- Wall behind a server sled's plastic front. It holds back radio noise, passes cooling air, holds the front and stops the power button.
- Datum: centre line, sled's underside, the front's rear face; x right, y rearward, z up. Millimetres.
- Floor top: z 1. Steel drive shelf above: underside z 19.5. Side walls: x ±104.45. Grounding clips on their front edges, z 28 to 33, reach in to x ±104.3.
- Between the drive bays, x ±16, it closes up to z 38.8; beside them, from x ±96 outward. The shelf is notched between the bays, back to y 1.3.
- Circuit board behind: front edge y 1.5, z 4 to 6, x -90 to 81. The film under it starts at y 6.
- Passing through, at x/z: USB shells 13.1 × 5.7 at 45.5/9.7 and 66/9.7; light pipes 2.6 wide at -39/8.4 and 23/8.4; 2.9 mm screws at -81/13.7 and 25.3/13.7; a 2.2 mm button stem at -62/7.6.
- The button lands within 6 of x -62, z 3 to 9. Its spring, 3.4 outside, bears on the wall around the stem.
- A handle turns right of x 84, below z 15; its 4 mm pin, at x 97, y -6, reaches z 16.2. Its steel bracket has its upper jaw at z 13.6 to 14.6 and a side at x 83, from y 11 back.
- The wall goes in with the shelf: it comes down 5 in front of its place, over the pin, then slides back.
- 40,000 a year.

Air wants large openings and shielding wants small ones. Square holes of 4.5 mm at 6 mm pitch leave 56 % open in the field and keep 1.5 mm webs, which punch cleanly in 1.0 mm sheet. Galvanised steel conducts and can be spot-welded to the shelf.

Flanges at the top carry the welds. A foot at the bottom stands on the floor and stiffens the lower edge, near which the button lands. Vents are left out around the button and the other openings, and its posts land on solid sheet.

The top flanges stop at x ±19, clear of the shelf's notch, but the foot runs through from x -93 to 79. If it stopped there too, a slot 38 × 2 mm would stay open at the floor. A slot leaks by its length, so that one would undo much of what the small vents gain. Left of the foot 11 mm stay open, less than the width of a USB window.

On the right the wall rises over the handle's room as a narrow link, notched for the pin. A flange at x 83 runs back and closes the side of that room, but for 2 mm at the floor and 2.2 mm below the link. A middle panel fills the gap between the bays, and two ears close the gaps outside them.

All flanges bend the same way, so a progressive die can punch the flat sheet and fold it without turning it over.

CAD program (CadQuery, mm):

```python
"""Front shield. Perforated wall behind the bezel, from the shelf to the tray's floor. It carries the bezel's screws and stops the button.
y counts from the bezel's front face, so the brief's datum lies at y = 15."""

import cadquery as cq

WIDTH = 210.9
T, BEND_R = 1.0, 1.0                                  # sheet steel, inside radius
OUT = WIDTH / 2
IN = OUT - T
SIDES = (-1, 1)
STANDOFF_H = 4
CLIP_Z = 30.5
BAY_X = 56
BAY_W = 78
BAY_Z = 20.5
BAY_IN, BAY_OUT = BAY_X - BAY_W / 2, BAY_X + BAY_W / 2
CAGE_TOP = 39.8
BEZEL_SCREWS, BEZEL_SCREW_Z = (-81, 25.3), 13.7
BEZEL = 15
VENT = 3.8
USB_X, USB_Z = (45.5, 66), 9.7
BUTTON_X = -62
BUTTON_Z = 5.3
BUTTON_W = 10
BUTTON_H = 5.4
PLUNGER_Z = 7.6
LAMP_X = (-39, 23)
USB_WINDOW = (14.1, 6.7)                              # USB-A shells, 13.1 x 5.7
SHIELD_SPANS, SHIELD_HOLE, SHIELD_PITCH, SHIELD_ROW = [(-93, -19), (19, 79)], 4.5, 6, 7.25
PIVOT = (97, 9)
PIN_Z = 0.2
PIN_L = 16
JAW_Z = 13.6
LEG_X = -14
BOARD_T = 2
BOARD_TOP = STANDOFF_H + BOARD_T


def plate(x0, x1, z0, z1):
    """Flat piece of the wall."""
    return cq.Workplane("XY", origin=(x0, BEZEL, z0)).box(x1 - x0, T, z1 - z0, centered=False)


bend, link = T + BEND_R, JAW_Z + T + 0.6
foot, head, top, leg = T + bend, BAY_Z - T - bend, CAGE_TOP - T - 0.3, PIVOT[0] + LEG_X
middle = BAY_IN - T - 0.3

body = (
    plate(0.25 - IN, leg - 2.5, foot, head)
    .union(plate(leg - 2.5, IN - 0.25, link, head + 1.7))
    .union(plate(-middle, middle, head, top))
)
for s in SIDES:
    for x, z in ((IN - 0.25, CLIP_Z - 3.2), (IN - 1.5, top)):
        x0, x1 = sorted((s * (BAY_OUT + T + 0.3), s * x))
        body = body.union(plate(x0, x1, link, z))

# flanged spans, bent back at the floor and under the shelf
for x0, x1 in SHIELD_SPANS:
    span = (
        cq.Workplane("YZ", origin=(x0, 0, 0))
        .moveTo(BEZEL + 5, T)
        .lineTo(BEZEL + bend, T)
        .tangentArcPoint((BEZEL, foot), relative=False)
        .lineTo(BEZEL, head)
        .tangentArcPoint((BEZEL + bend, BAY_Z - T), relative=False)
        .lineTo(BEZEL + 12, BAY_Z - T)
        .lineTo(BEZEL + 12, BAY_Z - 2 * T)
        .lineTo(BEZEL + bend, BAY_Z - 2 * T)
        .tangentArcPoint((BEZEL + T, head), relative=False)
        .lineTo(BEZEL + T, foot)
        .tangentArcPoint((BEZEL + bend, 2 * T), relative=False)
        .lineTo(BEZEL + 5, 2 * T)
        .close()
        .extrude(x1 - x0)
    )
    body = body.union(span)

# the foot runs on between the spans, so that no long slot stays open at the floor
x0, x1 = SHIELD_SPANS[0][1], SHIELD_SPANS[1][0]
body = body.union(
    cq.Workplane("YZ", origin=(x0, 0, 0))
    .moveTo(BEZEL + 5, T)
    .lineTo(BEZEL + bend, T)
    .tangentArcPoint((BEZEL, foot), relative=False)
    .lineTo(BEZEL, foot + T)
    .lineTo(BEZEL + T, foot + T)
    .lineTo(BEZEL + T, foot)
    .tangentArcPoint((BEZEL + bend, 2 * T), relative=False)
    .lineTo(BEZEL + 5, 2 * T)
    .close()
    .extrude(x1 - x0)
)

# closes the side of the handle's room
side, back = leg + T / 2, PIVOT[1] + 16.7
body = body.union(
    cq.Workplane("XY", origin=(0, 0, foot))
    .moveTo(leg - 4, BEZEL)
    .lineTo(side - bend, BEZEL)
    .tangentArcPoint((side, BEZEL + bend), relative=False)
    .lineTo(side, back)
    .lineTo(side - T, back)
    .lineTo(side - T, BEZEL + bend)
    .tangentArcPoint((side - bend, BEZEL + T), relative=False)
    .lineTo(leg - 4, BEZEL + T)
    .close()
    .extrude(link - 2.2 - foot)
)

# openings: x, z, width, height
windows = [(x, USB_Z, *USB_WINDOW) for x in USB_X] + [(x, BOARD_TOP + 2.4, VENT, VENT) for x in LAMP_X]
holes = [(x, BEZEL_SCREW_Z, 3.4) for x in BEZEL_SCREWS] + [(BUTTON_X, PLUNGER_Z, 2.8)]
ports = windows + [(x, z, d, d) for x, z, d in holes] + [(BUTTON_X, BUTTON_Z, BUTTON_W, BUTTON_H)]


def is_clear(x, z):
    """Whether a vent at this place leaves enough sheet around every port."""
    return all(
        max(abs(x - u) - (SHIELD_HOLE + w) / 2, abs(z - v) - (SHIELD_HOLE + h) / 2) > 1.5 * T
        for u, v, w, h in ports
    )


vents = [
    (SHIELD_PITCH * (i + 0.5), SHIELD_ROW + SHIELD_PITCH * j)
    for j in range(5)
    for i in (range(-17, 13) if j < 2 else range(-2, 2))
]
vents = [v for v in vents if is_clear(*v)]

front = cq.Workplane("XZ", origin=(0, BEZEL, 0))
body = body.cut(front.pushPoints(vents).rect(SHIELD_HOLE, SHIELD_HOLE).extrude(-T))
for x, z, w, h in windows:
    body = body.cut(front.center(x, z).rect(w, h).extrude(-T))
for x, z, d in holes:
    body = body.cut(front.center(x, z).circle(d / 2).extrude(-T))
body = body.cut(plate(PIVOT[0] - 2.5, PIVOT[0] + 2.5, 0, PIN_Z + PIN_L + 0.7))

result = body
```
